When a robot shakes or pours, the cocktail shaker in its gripper must not slide out neck first. Something has to stop its shoulder at a diameter of 72 mm while the neck passes through freely; the shaker's body is 75 mm across, and its axis runs 79 mm below the flat underside of a shelf that carries the stop. It may be knocked along the axis with 100 N at 38 mm to one side, gets wet with drink, and is made 300 times a year.

The shoulder should bear all round, so the stop is a ring with a 72 mm bore, 84 mm outside and 9 mm thick, on two legs 46 mm apart that straddle the axis.

A knock at one side loads the nearer leg with 100 × 61 / 46 = 133 N. Where the leg is thinnest, 8 × 9 mm and 42 mm above the axis, that gives 133 × 42 / 108 = 52 MPa, far below the yield of 6061-T6.

Toward the shelf the moment grows, so the legs deepen to 18 mm. The deepening starts 42 mm above the axis, just clear of the 75 mm body. The deep feet also have room for an M4 thread and a 3 mm dowel hole each; the dowels set the ring in line with the grip.

I mill it from plate, with the neck side flat as the first face.

The model, in CadQuery:

```python
"""Hoop. The shaker's axis runs along x at z = -182, with the neck toward -x; the shelf's underside is z = -103."""

import cadquery as cq

FIT = 0.02  # interference of a press fit, and play of a slip fit
DOWEL_D, DOWEL_LENGTH = 3, 8  # set the ring's legs on the shelf
PITCH = {2.5: 0.45, 3: 0.5, 4: 0.7, 5: 0.8, 6: 1.0, 8: 1.25}
SHAKER_AXIS = -182
SHELF_Z = -103
HOOP_X, HOOP_D, HOOP_BORE, HOOP_T, HOOP_FOOT, HOOP_LEG, HOOP_SPAN = -84, 84, 72, 9, 18, 8, 23
HOOP_FIXINGS = (11.5, 4.5)  # screw and dowel in each leg, from the flat side


def pilot(how, d, depth):
    """Diameter and depth of the drill that comes first."""
    if how == "tap":
        return d - PITCH[d], depth + 2 * PITCH[d]
    return round(d - 0.2, 1), depth + 1


def hole_shape(how, d, depth):
    core, deep = pilot(how, d, depth)
    return (
        cq.Workplane("XZ")
        .polyline([(0, 0), (d / 2, 0), (d / 2, -depth), (core / 2, -depth), (core / 2, -deep), (0, -deep - 0.3 * core)])
        .close()
        .revolve(360, (0, 0), (0, 1))
    )


HOOP_SCREWS, HOOP_DOWELS = ([(HOOP_X + x, side * HOOP_SPAN) for side in (-1, 1)] for x in HOOP_FIXINGS)
HOOP_HOLES = [
    (HOOP_SCREWS, "tap", 4, 10.5),
    (HOOP_DOWELS, "ream", DOWEL_D - FIT, DOWEL_LENGTH / 2 + 1),
]
HOOP_TAPER = (SHELF_Z - 6, SHAKER_AXIS + HOOP_D / 2)  # the legs thin down between these heights

ring = cq.Workplane("YZ", origin=(HOOP_X, 0, SHAKER_AXIS))
legs = (
    cq.Workplane("YZ", origin=(HOOP_X, 0, (SHELF_Z + SHAKER_AXIS) / 2))
    .pushPoints([(-HOOP_SPAN, 0), (HOOP_SPAN, 0)])
    .rect(HOOP_LEG, SHELF_Z - SHAKER_AXIS)
    .extrude(HOOP_FOOT)
)
hoop = (
    ring.circle(HOOP_D / 2)
    .extrude(HOOP_FOOT)
    .union(legs)
    .edges("|X")
    .filter(lambda e: SHAKER_AXIS + 1 < e.Center().z < SHELF_Z - 1)
    .fillet(4.5)
    .cut(cq.Workplane("YZ", origin=(HOOP_X, 0, SHAKER_AXIS)).circle(HOOP_BORE / 2).extrude(HOOP_FOOT))
)

low, high = HOOP_X + HOOP_T, HOOP_X + HOOP_FOOT
hoop = hoop.cut(
    cq.Workplane("XZ")
    .polyline([(low, SHAKER_AXIS - HOOP_D), (high, SHAKER_AXIS - HOOP_D), (high, HOOP_TAPER[0]), (low, HOOP_TAPER[1])])
    .close()
    .extrude(HOOP_D, both=True)
)

for spots, how, d, depth in HOOP_HOLES:
    for x, y in spots:
        hoop = hoop.cut(hole_shape(how, d, depth).translate((x, y, SHELF_Z)))

result = hoop
```
